One shaft carries the motor's rotor, two blower impellers and a cooling fan, turning at 2,900 rpm with 25 Nm; 3,000 are needed a year. Measured from the front face of the front bearing: 6206 bearings (bore 30) at 0 to 16 and 450 to 466 mm; impeller hubs of Ø32 bore centred at 47.5 and 141.5 mm, with 10 x 8 x 32 keys, in a stack that is clamped from the front end and stops at 162.5 mm; a dry PTFE seal for Ø40 at 168 to 175 mm; a rotor core of Ø42 bore at 256 to 406 mm, pressed on from the front; a rubber seal for Ø30 at 470 to 477 mm; and a fan at 484 to 504 mm, whose Ø25.2 bore has a flat 10.65 mm from the axis and which a circlip retains.

Everything is threaded on from one end or the other, so the shaft is thickest at a Ø46 collar behind the rotor core and steps down both ways: 42, 40, 32 and 30 mm to the front, 37, 30 and 25 mm to the rear. The rear seal's land is 0.06 mm smaller than the bearing seat, and the bearing slides over it.

Torque isn't the limit. Even the Ø22 circle left inside the keyways sees only 16 x 25,000 / (π x 22³) = 12 MPa. Bores and shoulders of the parts it carries set the diameters.

An M10 thread, 24 mm deep, clamps the front stack against the shoulder in front of the Ø40 land. The shaft ends 1 mm short of the bearing's face, so the clamping washer presses on the bearing ring and not on the shaft.

C45 turns well and can be hardened locally. The front seal land needs that, since its lips run without oil. All seats are ground between centres, which keeps them true to each other.

The model, in OpenSCAD:

```openscad
// Shaft, with z along its axis toward the fan. The front bearing's front face is at z = 4, so each z is 4 more than the brief's measure.

$fn = 96;
eps = 0.01;

PITCH = 1.5;  // M10
TAP_DRILL = 8.5;
FRONT_JOINT = 30;
REAR_JOINT = 124;
FRONT_BEARING = 4;
REAR_BEARING = 454;
CORE_FRONT = 260;
FAN_SEAT = 488;
IMPELLER_W = 42;
FRONT_GAP = 0.5;
HUB_BORE = 32;
CORE_L = 150;
FAN_HUB = 20;
FAN_BORE = 25;
FAN_FLAT = 10.5;
BEARING_BORE = 30;
BEARING_W = 16;
SEAL_LAND = 40;
REAR_LAND = 29.95;
SEAL_LEAD = 4;
SEAL_NOSE = [36.8, 27.3];  // where the lead-in for a lip begins, on SEAL_LAND and REAR_LAND
KEY_W = 10;
KEY_H = 8;
KEY_L = 32;
KEY_DEPTH = 5;
CLIP_GROOVE = 23.9;
CLIP_SLOT = 1.3;
CENTRES = [14, 8];  // mouths of the 60 degree centres, DIN 332
ROTOR_BORE = 42;
END_THREAD = 24;
CLIP_AT = FAN_SEAT + FAN_HUB + 0.2;
IMPELLERS_AT = [for (joint = [REAR_JOINT, FRONT_JOINT]) joint + FRONT_GAP + IMPELLER_W / 2];
SHAFT_FRONT = FRONT_BEARING + 1;
SHAFT_REAR = FAN_SEAT + FAN_HUB + 6;
SHOULDER = IMPELLERS_AT[0] + IMPELLER_W / 2;
SHAFT_STEPS = [  // diameter, and where it ends
    [BEARING_BORE + 0.01, FRONT_JOINT + 1],
    [HUB_BORE - 0.02, SHOULDER],
    [SEAL_LAND, CORE_FRONT - 4],
    [ROTOR_BORE + 0.06, CORE_FRONT + CORE_L],
    [46, CORE_FRONT + CORE_L + 10],
    [37, REAR_BEARING],
    [BEARING_BORE + 0.01, REAR_BEARING + BEARING_W + 1],
    [REAR_LAND, FAN_SEAT],
    [FAN_BORE - 0.05, SHAFT_REAR]
];

function lean(height, angle) = abs(height) * tan(angle);

function is_seal(d) = d == SEAL_LAND || d == REAR_LAND;

function nose_radius(larger, smaller) =
    larger == SEAL_LAND ? SEAL_NOSE[0] / 2 :
    larger == REAR_LAND ? SEAL_NOSE[1] / 2 :
    max(larger / 2 - 0.4, smaller / 2);

// [r, z] where one step meets the next
function step_points(d, z, d_next) =
    let (
        r = d / 2,
        s = d_next / 2,
        larger = max(d, d_next),
        nose = nose_radius(larger, min(d, d_next)),
        lead = is_seal(larger) ? SEAL_LEAD : 1
    )
    s > r ? [[r, z], [nose, z], [s, z + lead]] :
    nose > s ? [[r, z - lead], [nose, z], [s, z]] :
    [[r, z - lead], [s, z]];

// [r, z] from the front end to the rear, with a lead-in at each step.
function shaft_outline() =
    let (
        n = len(SHAFT_STEPS),
        first = SHAFT_STEPS[0][0] / 2,
        last = SHAFT_STEPS[n - 1][0] / 2
    )
    concat(
        [[first - 0.4, SHAFT_FRONT], [first, SHAFT_FRONT + 1]],
        [for (i = [0 : n - 2])
            each step_points(SHAFT_STEPS[i][0], SHAFT_STEPS[i][1], SHAFT_STEPS[i + 1][0])],
        [[last, SHAFT_REAR - 1], [last - 0.4, SHAFT_REAR]]
    );

module ring(r0, r1, z0, z1) {
    rotate_extrude()
        translate([r0, z0])
            square([r1 - r0, z1 - z0]);
}

// Blind thread that starts at the origin and runs along +z.
module tapped(d, depth) {
    r = TAP_DRILL / 2;
    drilled = depth + 2 * PITCH;
    rotate_extrude()
        polygon([[0, -1], [d / 2, -1], [d / 2, depth], [r, depth], [r, drilled], [0, drilled + lean(r, 20)]]);
}

// 60 degree centre with its mouth at the origin, running along +z.
module centre(d) {
    rotate_extrude()
        polygon([[0, -eps], [d / 2, -eps], [d / 2, 0], [0, lean(d / 2, 60)]]);
}

module keyway() {
    rotate([90, 0, 90])
        linear_extrude(KEY_H)
            hull()
                for (side = [-1, 1])
                    translate([0, side * (KEY_L - KEY_W) / 2])
                        circle(d = KEY_W);
}

module shaft() {
    difference() {
        rotate_extrude()
            polygon(concat([[0, SHAFT_FRONT]], shaft_outline(), [[0, SHAFT_REAR]]));

        ring(CLIP_GROOVE / 2, FAN_BORE, CLIP_AT, CLIP_AT + CLIP_SLOT);

        for (z = IMPELLERS_AT)
            translate([HUB_BORE / 2 - KEY_DEPTH, 0, z])
                keyway();

        translate([FAN_FLAT, -FAN_BORE / 2, FAN_SEAT])
            cube([5, FAN_BORE, SHAFT_REAR - FAN_SEAT + eps]);

        translate([0, 0, SHAFT_FRONT]) {
            tapped(10, END_THREAD);
            centre(CENTRES[0]);
        }
        translate([0, 0, SHAFT_REAR])
            mirror([0, 0, 1])
                centre(CENTRES[1]);
    }
}

shaft();
```
